- Turned by a hand key, it drives the scroll ring of a 160 mm chuck. Three per chuck, 36 a year.
- Datum: the point where its axis meets the chuck's axis at 90°. Distances run outwards.
- Scroll ring: 60 crown teeth from 44 to 62 mm, in mesh up to 60 mm, 30° pressure angle, all aimed at the datum. At 60 mm their tips are 8.4 mm and their rounded roots 12.1 mm from the pinion's axis. One key turn must give a sixth of a ring turn.
- Bores in the body: 12 mm through the hub, from 20 to 32 mm, and 30 mm through the rim, from 62.3 to 80 mm. Between them lies the scroll ring's cavity.
- A 4.8 mm pin crosses beside the axis at 71 mm, its centre 14.1 mm off, to keep the pinion in.
- Key: 9.8 mm square, its corners turned to 12 mm across.
- Load: 79 N m at worst. Greased, some dust.

A sixth of a turn from 60 teeth means 10 teeth, on a pitch radius of 10 mm at the outer end. The blank is turned from 16MnCr5, the teeth are milled as involutes tapering to the datum, and the piece is case-hardened with its journals ground.

- Two journals, 11.9 and 29.9 mm, carry it on both sides of the teeth with 0.1 mm of play.
- A 13.8 mm neck behind the teeth lies below their roots, so the cutter runs out freely. It is the thinnest section that carries the whole torque: 16 × 79 000 / (π × 13.8³) = 153 MPa in shear.
- A groove 5 mm wide and 23 mm in diameter clears the pin by 0.2 mm.
- The 10 mm square socket is 11 mm deep, with 1.6 mm corner radii for the milling cutter and a chamfered mouth for the key.

At full torque the teeth see about 79 / 0.0087 = 9 kN. That is the hard spot, and it is to be proof-tested.

The part in build123d (millimetres):

```python
"""Pinion."""

import math
from build123d import *

LEAD_IN = 0.5
RUNNING = 0.1
PINION_D = 30
PINION_FACE = 78.5
KEY_SQUARE = 10
SOCKET_DEEP = 11
SOCKET_R = 1.6
SOCKET_MOUTH = (16, 1.5)
PILOT_D, PILOT_END, NECK_D, PINION_HEAD, GROOVE_D, GROOVE_AT, GROOVE_W = 12, 23, 13.8, 65.5, 23, 71, 5
PINION_TEETH, CROWN_TEETH, BEVEL_SPAN, BEVEL_PRESSURE = 10, 60, (44, 60), 30  # module 2 at the outer end
PINION_FLANK, PINION_TIP, PINION_SPACE = 8.7, 11.6, 3.4  # at the outer end: the radii between which the involute runs, and the space at the pitch circle
KEY_LEAD = 0.7  # on the flats of key and socket


def polar(r, angle):
    return r * math.cos(math.radians(angle)), r * math.sin(math.radians(angle))


PILOT_R, JOURNAL_R = (PILOT_D - RUNNING) / 2, (PINION_D - RUNNING) / 2
PINION_OUTSIDE = [(PILOT_R, PILOT_END, 0.8), (PILOT_R, BEVEL_SPAN[0]), (PINION_TIP * BEVEL_SPAN[0] / BEVEL_SPAN[1], BEVEL_SPAN[0]), (PINION_TIP, BEVEL_SPAN[1]),
                  (PINION_TIP, PINION_HEAD), (JOURNAL_R, PINION_HEAD, LEAD_IN), (JOURNAL_R, PINION_FACE, 1)]
PINION_GROOVES = [(NECK_D, BEVEL_SPAN[1], PINION_HEAD), (GROOVE_D, GROOVE_AT - GROOVE_W / 2, GROOVE_AT + GROOVE_W / 2)]  # diameter, from, to


def span(size):
    """A size is a pair of limits, or a width about zero."""
    return size if isinstance(size, tuple) else (-size / 2, size / 2)


def rod(d, z, mode=Mode.ADD, on=Plane.XY):
    z = span(z)
    with Locations(on.offset(sum(z) / 2)):
        Cylinder(d / 2, z[1] - z[0], mode=mode)


def field(x, y, r=0, mode=Mode.ADD):
    x, y = span(x), span(y)
    with Locations((sum(x) / 2, sum(y) / 2)):
        if r:
            RectangleRounded(x[1] - x[0], y[1] - y[0], r, mode=mode)
        else:
            Rectangle(x[1] - x[0], y[1] - y[0], mode=mode)


def pad(x, y, z, r, mode=Mode.ADD):
    """A block with round upright corners."""
    with BuildSketch(Plane.XY.offset(z[0])) as outline:
        field(x, y, r)
    extrude(outline.sketch, z[1] - z[0], mode=mode)


def half_section(outside, inside=None):
    """The closed half section of a turned piece, with its chamfers cut."""
    corners = outside + (inside or [(0, outside[0][1]), (0, outside[-1][1])])[::-1]
    points = []
    for k, (r, z, *size) in enumerate(corners):
        for other in (corners[k - 1], corners[(k + 1) % len(corners)]) if size else ():
            share = size[0] / math.dist((r, z), other[:2])
            points.append((r + (other[0] - r) * share, z + (other[1] - z) * share))
        if not size:
            points.append((r, z))
    return points


def turned(outside, inside=None, mode=Mode.ADD):
    with BuildSketch(Plane.XZ) as section:
        Polygon(*half_section(outside, inside), align=None)
    revolve(section.sketch, Axis.Z, mode=mode)


def pinion_flanks():
    """The outer end of a tooth space along x: two involutes and a full round root."""
    pitch_r, pressure = BEVEL_SPAN[1] * PINION_TEETH / CROWN_TEETH, math.radians(BEVEL_PRESSURE)
    base_r, start = pitch_r * math.cos(pressure), PINION_SPACE / 2 / pitch_r - math.tan(pressure) + pressure
    first, last = (math.sqrt((r / base_r) ** 2 - 1) for r in (PINION_FLANK, PINION_TIP + RUNNING))
    rolls = [first + (last - first) * k / 6 for k in range(7)]
    points = [polar(base_r * math.hypot(1, roll), math.degrees(start + roll - math.atan(roll))) for roll in rolls]
    with BuildLine() as flanks:
        flank = Spline(*points, tangents=[polar(1, math.degrees(start + roll)) for roll in (first, last)])
        mirror(flank, Plane.XZ)
        TangentArc(points[0], (points[0][0], -points[0][1]), tangent=-(flank % 0))
    return flanks.wire()


def pinion_space():
    flanks = pinion_flanks()
    left, right = flanks @ 0, flanks @ 1
    with BuildSketch() as section:
        with BuildLine():
            add(flanks)
            Polyline(left, (PINION_TIP + 1, left.Y), (PINION_TIP + 1, right.Y), right)
        make_face()
    with BuildPart() as space:
        loft([Pos(0, 0, z) * section.face().scale(z / BEVEL_SPAN[1]) for z in (BEVEL_SPAN[0] - 0.5, BEVEL_SPAN[1] + 0.5)], ruled=True)
    return space.part


space, mouth = pinion_space(), PINION_FACE - SOCKET_MOUTH[1]
with BuildPart() as pinion:
    turned(PINION_OUTSIDE)
    for d, start, end in PINION_GROOVES:
        turned([(PINION_D, start), (PINION_D, end)], [(d / 2, start), (d / 2, end)], Mode.SUBTRACT)
    with PolarLocations(0, PINION_TEETH, 180 / PINION_TEETH):
        add(space, mode=Mode.SUBTRACT)
    pad(KEY_SQUARE, KEY_SQUARE, (PINION_FACE - SOCKET_DEEP, PINION_FACE), SOCKET_R, Mode.SUBTRACT)
    rod(SOCKET_MOUTH[0], (mouth, PINION_FACE), Mode.SUBTRACT)
    chamfer(pinion.faces().filter_by(Plane.XY).sort_by(Axis.Z)[-2].inner_wires()[0].edges(), KEY_LEAD)

result = pinion.part
```
